- Holds the left rear caster's swivel on a wheelchair frame. Datum: the stem's axis, with heights from the floor.
- Frame rail: from 305 to 355 mm high, its vertical outer face 72 mm inboard. Its corners are rounded by 3 mm, so the face is flat from 308 to 352 mm. Two M8 screws cross it at 330 mm, 138 and 213 mm forward of the stem.
- Stem bearings: two of 17 × 35 × 10, at 296 to 306 and 334 to 344 mm, with a spacer between them.
- The stem's 24 mm washer, its nut and the stem's end stand above them, up to 354 mm.
- The turning fork's cover reaches up to 289 mm.
- Loads: 500 N upward through the stem, 150 N sideways at the floor. The caster must stay in when the chair is lifted.
- Outdoors; 10 a year.

Ten a year, with a precise bore and a flat mounting face, points to milling from 6061 plate.

The bearing stack and nut set the height: 291 to 355 mm, which clears the fork's cover by 2 mm. Both bearings go into one 34.98 mm bore from below, so they are aligned by a single cut. The bore stops at a shoulder where it narrows to 30 mm. The chair's weight rests there on the upper bearing, and the nut still has room. A circlip groove, 37 mm across, under the lower bearing keeps the caster in when it hangs.

A 66 mm head leaves about 15 mm round the bore. From it a neck some 34 mm wide runs forward to a 14 mm pad on the rail. At 64 mm tall the neck sees only a few MPa from the 500 N.

The screws work harder. Upward and sideways loads together pull about 2,000 N on each if they share equally, prying about the top of the rail's flat face, 22 mm above them, which is comfortable for M8.

The rear screw's head sets the fillet between pad and neck. It is 13 mm across, and would run 1.7 mm onto a 30 mm fillet, which rises 0.05 mm there, so that it would not sit flat. The fillet is therefore 20 mm, and the head clears it by 1.4 mm.

The part in build123d (millimetres):

```python
"""Left caster arm."""

import math
from build123d import *

CLEAR = {3: 3.4, 4: 4.5, 5: 5.5, 6: 6.6, 8: 9, 10: 11}  # clearance holes, ISO 273
TIGHT, LEAD_IN = 0.02, 0.5  # a pressed seat under its ring or pin; the chamfer at its mouth
B6003 = (17, 35, 10, 22.8)
DEEP_TUBE = 50
FRAME_Y = 200  # outer face
LOWER_Z = 305
LOWER_MID = LOWER_Z + DEEP_TUBE / 2
CASTER_BOLT_X = (-410, -335)
HUB_FACE = 94
HUB_BEARING_Z = (46, HUB_FACE - B6003[2])
HUB_GAP = HUB_BEARING_Z[1] - HUB_BEARING_Z[0] - B6003[2]
STEM_AT = (-548, 272)
HEAD_D, HEAD_Z = 66, (291, 355)
ARM_OUTLINE = [(-315, FRAME_Y, 2), (-315, 214, 6), (-424, 214, 20), (-536, 290), (-556, 262), (-466, FRAME_Y, 12)]  # the fillet of 20 stays clear of the rear screw's head
STEM_BEARING_Z, HEAD_WAIST = (296, 296 + B6003[2] + HUB_GAP), 30
CIRCLIP_GROOVE = (37, 1.6)
CIRCLIP_Z = STEM_BEARING_Z[0] - CIRCLIP_GROOVE[1]


def outline(corners):
    """A face through corners (x, y) or (x, y, radius)."""
    with BuildSketch() as sketch:
        with BuildLine():
            Polyline(*[c[:2] for c in corners], close=True)
        make_face()
        for x, y, *radius in corners:
            if any(radius):
                fillet(sketch.vertices().sort_by_distance((x, y, 0))[0], radius[0])
    face = sketch.sketch.face()
    return face if face.normal_at().Z > 0 else -face


def turned(outside, bore=None):
    """A round blank about z from its two profiles."""
    bore = bore or [(0, outside[0][1]), (0, outside[-1][1])]
    with BuildPart() as blank:
        with BuildSketch(Plane.XZ):
            add(outline(outside + bore[::-1]))
        revolve(axis=Axis.Z)
    return blank.part


def rods(points, d, start, end):
    """Cylinders along z at the points: bosses to add, or holes to take away."""
    return [Solid.make_cylinder(d / 2, abs(end - start), Plane((x, y, min(start, end)))) for x, y in points]


def seats(points, d, face, depth):
    """Flat-bottomed or through bores from a face along z (depth: + up, - down), each with its lead-in."""
    way = math.copysign(1, depth)
    bore = turned([(d / 2 + LEAD_IN, 0), (d / 2, way * LEAD_IN), (d / 2, depth)])
    return [Pos(x, y, face) * bore for x, y in points]


def bores(holes):
    """Holes (point, direction, diameter, depth) in any direction."""
    return [Solid.make_cylinder(d / 2, depth, Plane(point, z_dir=way)) for point, way, d, depth in holes]


def caster_arm_outline(side):
    with BuildSketch() as sketch:
        add(outline([(x - STEM_AT[0], side * (y - STEM_AT[1]), *r) for x, y, *r in ARM_OUTLINE]))
        Circle(HEAD_D / 2)
        fillet([v for v in sketch.vertices() if abs(math.hypot(v.X, v.Y) - HEAD_D / 2) < 0.01 and abs(v.Y) > 0.01], 12)
    return sketch.sketch.face()


STEM_WASHER_Z = STEM_BEARING_Z[1] + B6003[2]
STEM_SEAT, STEM_SEAT_DEPTH = B6003[1] - TIGHT, STEM_WASHER_Z - HEAD_Z[0]


def caster_arm_holes(side):
    return [((x - STEM_AT[0], side * (FRAME_Y - STEM_AT[1]), LOWER_MID), (0, side, 0), CLEAR[8], ARM_OUTLINE[1][1] - FRAME_Y) for x in CASTER_BOLT_X]


side = 1

with BuildPart() as arm:
    with BuildSketch(Plane.XY.offset(HEAD_Z[0])):
        add(caster_arm_outline(side))
    extrude(amount=HEAD_Z[1] - HEAD_Z[0])
    add(rods([(0, 0)], HEAD_WAIST, *HEAD_Z) + seats([(0, 0)], STEM_SEAT, HEAD_Z[0], STEM_SEAT_DEPTH), mode=Mode.SUBTRACT)
    add(rods([(0, 0)], CIRCLIP_GROOVE[0], CIRCLIP_Z, STEM_BEARING_Z[0]), mode=Mode.SUBTRACT)
    add(bores(caster_arm_holes(side)), mode=Mode.SUBTRACT)

result = arm.part
```
